Design the lever that carries one heel corner of a 150 kg bathroom scale. Datum is its pivot axis, with x along the lever. It rocks on the upright edge of a 1.2 mm steel sheet, in a slot 3.2 mm wide whose floor is 0.8 mm above the axis. At x = 21.5 mm and axis height, a hanger presses down with a knife edge; the hanger's slot is 3 mm wide. At x = 129 mm a link's knife edge holds the lever up from below, 15 mm under axis height, in a window 6 mm wide. Another lever crosses above that point, with its underside 6 mm below axis height. Behind the pivot there are 12 mm of room. At worst the whole 1,472 N comes onto this one corner. The 6:1 ratio must repeat from piece to piece, because it goes straight into the reading. Damp air; 100,000 a year, two per scale.

The worst bending is at the load notch: 1,472 × 21.5 × 107.5 / 129 = 26,400 N·mm. The lever is a 2.5 mm strip on edge, which passes the hanger's 3 mm slot, and 13 mm of depth remains under that notch. That makes 375 MPa, too much for mild steel, so I use 16MnCr5, hardened after blanking and then zinc plated. The levers are baked at about 200 °C straight after plating, or hydrogen from the bath could crack the hard case. Hardening also protects the notches from the knife edges.

All three notches are cut in one hit, so the tool holds the ratio. Each is a 90° vee with a 1 mm root radius. At the pivot, the sheet's two edges sit in that radius and the lever turns about its centre.

Towards the link the bending fades and the lever tapers. Its toe drops to 9.5 mm below axis height, which leaves 3.5 mm under the crossing lever. The tail ends 8 mm behind the pivot.

The part in CadQuery (millimetres):

```python
"""Short lever."""

from math import sqrt
import cadquery as cq

LONG_ARM = 29
LINK_ARM = 174
SHORT = 129
SHORT_ARM = SHORT * LONG_ARM / LINK_ARM
LEVER_T, LEVER_TOP, LEVER_BELLY, LEVER_TAIL, ROOT_R = 2.5, 9, -13, (-8, -3), 1
LINK_DOWN = -15
SHORT_TIP = SHORT + 6
TOE_SOLE = LINK_DOWN - 2
TOE_TOP = LINK_DOWN + 5.5


def vee(at, root, edge):
    """The corners of a 90 degree notch with a round root."""
    apex = root + (sqrt(2) - 1) * ROOT_R * (1 if root > edge else -1)
    return [(at - abs(edge - apex), edge, 1.5), (at, apex, ROOT_R), (at + abs(edge - apex), edge, 1.5)]


def lever_outline(arm, far_end):
    """The corners of the whole lever: tail, pivot notch and belly, then far_end, then the load notch."""
    x, z = LEVER_TAIL
    return [(x, LEVER_TOP, 4), (x, z, 1.5), *vee(0, ROOT_R, z)[:2], (sqrt(2) * ROOT_R - LEVER_BELLY, LEVER_BELLY, 5),
            (arm + 12, LEVER_BELLY), *far_end, *vee(arm, 0, LEVER_TOP)[::-1]]


SHORT_OUTLINE = lever_outline(SHORT_ARM, [*vee(SHORT, LINK_DOWN, TOE_SOLE), (SHORT_TIP, TOE_SOLE, 1.5), (SHORT_TIP, TOE_TOP, 2),
                                          (SHORT - 10, TOE_TOP, 10), (SHORT_ARM + 16, LEVER_TOP, 10)])


def rounded(corners):
    """A sketch from an outline."""
    points = [c[:2] for c in corners]
    sketch = cq.Sketch().polygon([*points, points[0]])
    for x, y, r in (c for c in corners if len(c) == 3):
        sketch = sketch.vertices(cq.selectors.NearestToPointSelector((x, y, 0))).fillet(r).reset()
    return sketch


lever = cq.Workplane("XZ").placeSketch(rounded(SHORT_OUTLINE)).extrude(LEVER_T / 2, both=True)

result = lever
```
